- Needed: 100,000 a year, for a folding quadcopter of 194 g.
- Job: closes a hollow arm from below and holds the craft's front corner off the ground.
- Datum: the arm's hinge axis, x toward the motor, z = 0 at the closed arm's underside. The ground is at z -27.
- The arm's rim is at z 1.2. Its screw posts, 3.2 mm across, end at z 2.1 at (4.2, 5.4), (30, 3.7) and (66, 3.7), for 1.4 mm screws with 2.7 mm heads.
- Motor axis at (92.5, 3.7). The arm's motor seat has its underside at z 2.7, inside a 16.4 mm round.
- Three M1.6 x 4 screws from below, 5 mm from that axis at 20°, 140° and 260°, must reach z 5.7. Heads are 3.2 mm across.
- A lamp lens, 11 x 4 mm, looks down at (52, 3.7).
- Load: 1.9 N on the foot from any side, when landing.

A landing load 27 mm below the arm should reach the motor mount directly, and not just bend a thin plate. So the leg and the 1.2 mm plate are one ABS moulding, and a 16.2 mm ring on the plate's upper side fills the space up to the motor seat. The three motor screws clamp this ring to the arm. Their heads sit 1.7 mm deep, so a 4 mm screw ends exactly at z 5.7.

The leg tapers from 7.5 x 3 mm at the plate to 4.6 x 2.2 mm at the foot, which also lets it leave the mould. A sideways 1.9 N gives 51 N mm at the root, about 5 MPa across the 3 mm thickness. The leg stands 7 mm to the side of the motor axis, where its inner face clears the nearest screw recess by 0.5 mm.

Cups round the three cover screws take the ends of the arm's posts and locate the plate sideways. The lens window has 0.1 mm play a side.

CAD program (build123d, mm):

```python
"""Front right cover."""

import math
from collections import namedtuple
from functools import cache
from build123d import *

WALL = 1.2
DRAFT = 0.6  # degrees on ribs, bosses and deep walls
LEAN = 1  # degrees on shallow walls
PLAY = 0.1  # a side, in journals and nests
SCREW_D = 1.4
PILOT_D, CLEAR_D = 1.1, 1.6
BOSS_D = 3.2
WELL_D = 3.1
Arm = namedtuple("Arm", "hinge floor sweep length offset root_half tip_half step fold")
FRONT = Arm(hinge=(27.5, -40), floor=27, sweep=32, length=92.5, offset=3.7, root_half=7, tip_half=4.7, step=13, fold=121.3)
ARM_H = 7
EYE_R, HEEL, POD_R, POD_BLEND = 6.3, 5, 9.4, 5
GUSSET_U = 10  # the eye runs out into the inner flank, without a notch
ROOT_WALL, ROOT_U, EYE_WALL = 2.4, (22, 43), 1.8  # the side walls are thick where the moment is greatest, and thin out between these two places
JOURNAL_D, JOURNAL_H = 9.4, 3
KEYWAY = (6.8, 3)  # also the wires' way
SEAT_Z = 3.9
SHAFT_HOLE = 5
WELL_TOP, COVER_PAD, NEST_D, NEST_H = 2.1, 0.7, 5.2, 0.9  # the arm's bosses nest in the cover, which so bears as its lower flange
COVER_SCREW_U = (4.2, 30, 66)
LIGHT_U = 52
LENS_WINDOW = (11, 4)
LEG_TOP, LEG_FOOT = (7.5, 3, 7), (4.6, 2.2, 7.1)  # length, thickness, distance from the motor's axis
DISC_SCREW_R = 3.1
MOUNT_R = 5
MOUNT_D = 1.6
MOUNT_TURN, MOUNT_WELL = 20, (3.6, 1.7)  # the screws hold the cover too, and are turned clear of its leg


def tan(degrees):
    return math.tan(math.radians(degrees))


def polar(r, degrees):
    return r * math.cos(math.radians(degrees)), r * math.sin(math.radians(degrees))


def pair(*spots):
    """Each spot and its image across the middle plane."""
    return [(side * x, *rest) for x, *rest in spots for side in (1, -1)]


def rectangle(x0, x1, y0, y1, r=0):
    return [(x0, y0, r), (x1, y0, r), (x1, y1, r), (x0, y1, r)]


def centred(size, at=(0, 0), r=0):
    return rectangle(at[0] - size[0] / 2, at[0] + size[0] / 2, at[1] - size[1] / 2, at[1] + size[1] / 2, r)


def inside(outline, by):
    """An anticlockwise outline of (x, y, radius) corners with every side moved inward."""
    corners = []
    for before, here, after in zip(outline[-1:] + outline, outline, outline[1:] + outline[:1]):
        come, go = (Vector(*here[:2]) - Vector(*before[:2])).normalized(), (Vector(*after[:2]) - Vector(*here[:2])).normalized()
        shift = Vector(-come.Y - go.Y, come.X + go.X) * (by / (1 + come.dot(go)))
        radius = here[2] if len(here) > 2 else 0
        corners.append((here[0] + shift.X, here[1] + shift.Y, radius and max(radius - math.copysign(1, come.cross(go).Z) * by, 0)))
    return corners


def sketch(outline, z=0):
    face = Face(Wire.make_polygon([(x, y, z) for x, y, *_ in outline]))
    for x, y, *radius in outline:
        if any(radius):
            face = face.fillet_2d(radius[0], [face.vertices().sort_by_distance((x, y, z))[0]])
    return face


def prism(outline, z0, z1, lean=0):
    """The outline at z0 extruded to z1, its sides leaning in by the draft angle."""
    way = math.copysign(1, z1 - z0)
    solid = Solid.extrude(sketch(outline, z0), (0, 0, z1 - z0))
    sides = [f for f in solid.faces() if abs(f.normal_at().Z) < 0.5]
    return solid.draft(sides, Plane((0, 0, z0), z_dir=(0, 0, way)), lean) if lean else solid


def cone(at, d, z0, z1, lean=0):
    """Diameter d at z0, narrowing toward z1 by the draft angle."""
    foot, high = Plane((at[0], at[1], z0), z_dir=(0, 0, math.copysign(1, z1 - z0))), abs(z1 - z0)
    return Solid.make_cone(d / 2, d / 2 - high * tan(lean), high, foot) if lean else Solid.make_cylinder(d / 2, high, foot)


def ruled(*levels):
    """A straight loft through (outline, height) pairs."""
    return Solid.make_loft([sketch(outline, z).outer_wire() for outline, z in levels], ruled=True)


def bosses(spots, d, tip, root):
    """Drafted posts, of diameter d at their free end."""
    add([cone(at, d, tip, root, -DRAFT) for at in spots])


def holes(spots, d, z0, z1, lean=0):
    add([cone(at, d, z0, z1, lean) for at in spots], mode=Mode.SUBTRACT)


def pilots(spots, mouth, floor):
    """Holes for thread-forming screws, with a lead-in."""
    holes(spots, PILOT_D, mouth, floor)
    holes(spots, SCREW_D + PLAY, mouth, mouth + math.copysign(0.25, floor - mouth), 45)


def half_width(arm, u):
    return arm.root_half + (arm.tip_half - arm.root_half) * u / arm.length


def flank(arm, u, side):
    return u, arm.offset + side * half_width(arm, u)


def motor_axis(arm):
    return arm.length, arm.offset


def cover_screws(arm):
    """The first stands beside the hinge, against the outer wall; the wires pass on its other side."""
    root, *others = COVER_SCREW_U
    return [(root, flank(arm, root, 1)[1] - ROOT_WALL - NEST_D / 2 - 2 * PLAY), *[(u, arm.offset) for u in others]]


def motor_screws(arm):
    return [(arm.length + x, arm.offset + y) for x, y in (polar(MOUNT_R, MOUNT_TURN + a) for a in (0, 120, 240))]


def beam(arm):
    """The arm in plan: blended into the motor pod, with a heel that lies square to the body when it is open."""
    nx, ny = polar(1, 180 - arm.sweep)
    taper = (arm.tip_half - arm.root_half) / arm.length
    heel_u = (HEEL - ny * (arm.offset + arm.root_half)) / (nx + ny * taper)
    neck = arm.length - POD_R - 0.5
    tip = [(arm.length - 3, arm.offset + side * (POD_R - 1.4), 0) for side in (-1, 1)]
    gusset = [(*polar(EYE_R - 0.3, -60), 0), (*flank(arm, GUSSET_U, -1), 0)]
    return [*gusset, (*flank(arm, neck, -1), POD_BLEND), *tip, (*flank(arm, neck, 1), POD_BLEND), (*flank(arm, heel_u, 1), 1.6), (HEEL * nx, HEEL * ny, 0)]


def arm_plan(arm, depth, z0, z1, lean):
    """Beam, hinge eye and motor pod as one drafted body, depth inside their outline."""
    return prism(inside(beam(arm), depth), z0, z1, lean).fuse(cone((0, 0), 2 * (EYE_R - depth), z0, z1, lean), cone(motor_axis(arm), 2 * (POD_R - depth), z0, z1, lean))


def thick_walls(arm, gap):
    """What the root's thick side walls leave of the channel; further out it is wider than the arm."""
    walls = [(-EYE_R, ROOT_WALL), (ROOT_U[0], ROOT_WALL), (2 * ROOT_U[1] - ROOT_U[0], 2 * WALL - ROOT_WALL), (arm.length + POD_R, -2 * POD_R)]
    sides = [[(u, arm.offset + side * (half_width(arm, u) - wall - gap)) for u, wall in walls] for side in (-1, 1)]
    return prism(sides[0] + sides[1][::-1], WALL, ARM_H, LEAN)


def channel(arm, gap, top):
    """The inside of beam and hinge eye up to z = top, less a gap all round."""
    return (prism(inside(beam(arm), WALL + gap), WALL, top, LEAN) & thick_walls(arm, gap)).fuse(cone((0, 0), 2 * (EYE_R - EYE_WALL - gap), WALL, top, LEAN))


def journal(z0, z1):
    """A hinge journal with its lead-in."""
    way = math.copysign(1, z1 - z0)
    add(cone((0, 0), JOURNAL_D, z0, z1 - way * 0.3))
    add(cone((0, 0), JOURNAL_D, z1 - way * 0.3, z1, 45))


def disc_seat(end, through):
    """The keyway and the two screw holes in a journal's end."""
    add(prism(centred(KEYWAY[::-1], r=0.8), end, through, DRAFT), mode=Mode.SUBTRACT)
    pilots(pair((DISC_SCREW_R, 0)), end, through)


@cache
def arm_cover(arm):
    """The plate that closes an arm from below."""
    pod, seat = motor_axis(arm), SEAT_Z - WALL
    with BuildPart() as cover:
        add(arm_plan(arm, 0, WALL, 0, 12))
        if arm is FRONT:  # the leg stands on a thick ring, which the motor's three screws clamp to the arm
            add(cone(pod, 2 * (POD_R - WALL - PLAY), WALL, seat, LEAN))
            holes([pod], SHAFT_HOLE - 0.4, WALL, seat)
            foot, top = (centred(size[:2], (arm.length, arm.offset + size[2]), 1) for size in (LEG_FOOT, LEG_TOP))
            add(ruled((foot, -arm.floor), (top, 0)))
        else:  # the journal stands on a pad, which fits into the arm's root
            bosses(motor_screws(arm), MOUNT_WELL[0] + 1.8, seat, WALL)
            add(channel(arm, PLAY, WALL + COVER_PAD) & prism(rectangle(-EYE_R, arm.step, -20, 20), 0, ARM_H))
            journal(0, -JOURNAL_H)
            disc_seat(-JOURNAL_H, WALL + COVER_PAD + PLAY)
        holes(motor_screws(arm), MOUNT_WELL[0], 0, MOUNT_WELL[1])
        holes(motor_screws(arm), MOUNT_D + 2 * PLAY, 0, seat)
        bosses(cover_screws(arm), NEST_D, WELL_TOP + NEST_H, WALL)
        holes(cover_screws(arm), BOSS_D + PLAY, WELL_TOP, WELL_TOP + NEST_H, -5)
        holes(cover_screws(arm), WELL_D, 0, WALL)
        holes(cover_screws(arm), CLEAR_D, 0, WELL_TOP)
        add(prism(inside(centred(LENS_WINDOW, (LIGHT_U, arm.offset), 1), -PLAY), 0, WALL), mode=Mode.SUBTRACT)
    return cover.part


result = arm_cover(FRONT)
```
